This bracket carries a steering servo on a small crawler's axle. x is from the middle, y up from the servo's bed, z forward from the axle's face.

1. Two axle screws along z, in 1.5 mm holes at x ±7, y −12.7.
2. One M2 screw along x at y −5.1, z 8 holds two suspension links in a 16 mm gap.
3. Two posts, feet 4.6 × 6 mm, stand on the bed at x ±14. Each has an M2 screw from below, foremost at z 8.5, and a peg Ø2.05 × 1.2, 2.5 mm behind the screw. They must shift back at least 3 mm.
4. In a stall the steering pulls 68 N sideways at z 22.5, up to y 18.6.
5. Weight is welcome here: 9 g or more.
6. Mud and water. 3,000 a year.

Weight is wanted, so I mill it from C360 brass: about 1,280 mm³ makes 11 g, where aluminium would give 3.5. Black paint covers it, all but the two slots and the tapped hole, which are plugged first: the peg has only 0.05 mm of play in its slot, and a coat of 0.025 mm on each wall would fill that.

The bed is a plate of 34 × 13 × 1.7 mm. Two slots, 2.1 mm wide, take screw and peg together and let the posts shift 3.5 mm without turning.

Two legs, 3 mm thick, run down and bend inward, at 35° to the bed, to the axle holes, where bosses make them 4 mm thick. The steering's pull twists the bracket: 68 × 22.5 / 14 = 109 N fore and aft at each foot. The link lugs grow out of the legs and stiffen them down to y −8.1. On the bare leg below, 4.6 × 3 mm, that gives 109 × 4.6 / 6.9 = 73 MPa. The pull's height adds more, so the legs need a stall test.

The lugs are 2 mm thick and 16 mm apart. One hole is 2.5 mm clear, the other tapped M2, so a single screw clamps across.

The model, in CadQuery:

```python
"""Mount base."""

import math
import cadquery as cq

EAR_PITCH = 28
PLATE_L, PLATE_T, PLATE_DEPTH, PLATE_R, PLATE_CUT, PLATE_EDGE = 34, 1.7, 13, 1.5, 1, 0.3
LINK_LUG_X, LINK_LUG_T, LINK_LUG_Y, LINK_LUG_TOP, LINK_LUG_R, LINK_LUG_BLEND = 8, 2, -8.1, 10.7, 2, 2.5
LINK_HOLE, LINK_THREAD, LINK_CLEAR = (-5.1, 8), 2, 2.5
LEG_X, LEG_T, LEG_SLANT, LEG_R = 12.6, 3, 35, 1.6
FOOT, FOOT_D, FOOT_BOSS_D, FOOT_BOSS_H, FOOT_EDGE, FOOT_HOLE = (7, -12.7), 4.2, 3.5, 1, 0.2, 1.5
SLOT_X, SLOT_W, SLOT_FRONT, SLOT_TRAVEL, SLOT_DEPTH = EAR_PITCH / 2, 2.1, 8.5, 3.5, 2.5
PEG_BEHIND = 2.5


def plate(height):
    return cq.Workplane("XY").box(PLATE_L, PLATE_T, height, centered=(True, False, False)).translate((0, -PLATE_T, 0))


def leg():
    """The right leg, which bends inward to its foot on the axle."""
    slant = math.radians(LEG_SLANT)
    (x, y), r, root = FOOT, FOOT_D / 2, -PLATE_T / 2
    outer, inner = (x + r * math.sin(slant), y - r * math.cos(slant)), (x - r * math.sin(slant), y + r * math.cos(slant))
    knee, crotch = (LEG_X, outer[1] + (LEG_X - outer[0]) * math.tan(slant)), (LINK_LUG_X, inner[1] + (LINK_LUG_X - inner[0]) * math.tan(slant))
    tip = (x - r * math.cos(slant), y - r * math.sin(slant))
    return (
        cq.Workplane("XY")
        .moveTo(LINK_LUG_X, root)
        .lineTo(*crotch)
        .lineTo(*inner)
        .threePointArc(tip, outer)
        .lineTo(*knee)
        .lineTo(LEG_X, root)
        .close()
        .extrude(LEG_T)
        .edges("|Z")
        .filter(lambda e: min(math.dist((e.Center().x, e.Center().y), p) for p in (knee, crotch)) < 1e-6)
        .fillet(LEG_R)
    )


def mount_layer(right, height):
    """The plate's edge with the legs or the link lugs; the cutter rounds the corners between, but for the face of the link screw's head."""
    return (
        plate(height)
        .union(right)
        .union(right.mirror("YZ"))
        .edges("|Z")
        .filter(lambda e: abs(e.Center().y + PLATE_T) < 1e-6 and min(abs(abs(e.Center().x) - x) for x in (LINK_LUG_X, LEG_X)) < 1e-6)
        .fillet(LEG_R)
    )


lug = (
    cq.Workplane("XY")
    .box(LINK_LUG_T, -LINK_LUG_Y, LINK_LUG_TOP, centered=False)
    .translate((LINK_LUG_X, LINK_LUG_Y, 0))
)
lugs = mount_layer(lug, LINK_LUG_TOP).faces("<Y").edges(">Z").fillet(LINK_LUG_R)

part = (
    lugs.union(mount_layer(leg(), LEG_T))
    .union(plate(PLATE_DEPTH))
    .edges("|Y")
    .filter(lambda e: math.dist((abs(e.Center().x), e.Center().z), (LINK_LUG_X + LINK_LUG_T, LEG_T)) < 1e-6)
    .fillet(LINK_LUG_BLEND)
)

# The plate's own corners and rear edge
part = part.edges("|Y and >Z").fillet(PLATE_R)
part = part.edges("|Y and <Z and (<X or >X)").chamfer(PLATE_CUT)
part = part.faces(">Y").edges().chamfer(PLATE_EDGE)

feet = cq.Workplane("XY").pushPoints([FOOT, (-FOOT[0], FOOT[1])])
bosses = feet.circle(FOOT_BOSS_D / 2).extrude(LEG_T + FOOT_BOSS_H).faces(">Z").edges().chamfer(FOOT_EDGE)
part = part.union(bosses).cut(feet.circle(FOOT_HOLE / 2).extrude(LEG_T + FOOT_BOSS_H))

# The lugs for the upper links: one tapped, one clear
for side, hole in ((1, LINK_THREAD), (-1, LINK_CLEAR)):
    part = part.cut(cq.Workplane("YZ").center(*LINK_HOLE).circle(hole / 2).extrude(side * PLATE_L / 2))

# Slots in which the posts shift fore and aft
slot_run = SLOT_TRAVEL + PEG_BEHIND
slot_z = SLOT_FRONT - slot_run / 2
slots = (
    cq.Workplane("XZ")
    .pushPoints([(-SLOT_X, slot_z), (SLOT_X, slot_z)])
    .slot2D(slot_run + SLOT_W, SLOT_W, 90)
    .extrude(SLOT_DEPTH)
)

result = part.cut(slots)
```
